An upright underwater instrument hangs on two mounts, one above the other, on the same side of a steel frame. The lower mount stands on an 8 mm acetal board; the upper one would sit directly on its 4 mm steel plate and tilt the instrument, so the difference has to be filled. The mount's back is 56 mm wide and 60 mm high, and two M6 bolts pass through, one above the other, 40 mm apart and centred 30 mm above the plate's lower edge. The piece only takes the bolts' clamping and its share of a light instrument, in seawater. Two are needed a year.

The gap is 8 mm, the same as the board under the lower mount, so I laser-cut this piece from the same acetal sheet. The two mounts then stand at one distance, whatever the sheet's tolerance. Acetal also stands seawater without a coating.

It is 60 mm high, like the mount, and its lower edge lines up with the plate's. At 70 mm wide it reaches 7 mm past the mount on each side, so the whole back is supported even if the bolts sit off centre in their holes.

Two 6.6 mm holes, one above the other at mid-width, pass the M6 bolts. They are 40 mm apart, 10 and 50 mm above the lower edge. The bolts go on into the mount and clamp all three layers, so the piece needs no fastening of its own. It is symmetrical and can't be fitted the wrong way round.

The part in build123d (millimetres):

```python
"""Packer."""

from build123d import *

CLEAR = {1.6: 1.8, 3: 3.4, 4: 4.5, 5: 5.5, 6: 6.6}
STATION_Z = 30
SADDLE_PITCH = 40
BACKING_T = 8
PACKER = 70


def saddle_holes(x, y):
    return [(x, y - SADDLE_PITCH / 2), (x, y + SADDLE_PITCH / 2)]


width = PACKER
height = 2 * STATION_Z
holes = saddle_holes(0, STATION_Z)
thickness = BACKING_T
corner = 0

with BuildPart() as plate:
    with BuildSketch() as outline:
        Rectangle(width, height, align=(Align.CENTER, Align.MIN))
        if corner:
            fillet(outline.vertices().group_by(Axis.Y)[0], corner)
        if holes:
            with Locations(holes):
                Circle(CLEAR[6] / 2, mode=Mode.SUBTRACT)
    extrude(amount=thickness)

result = plate.part
```
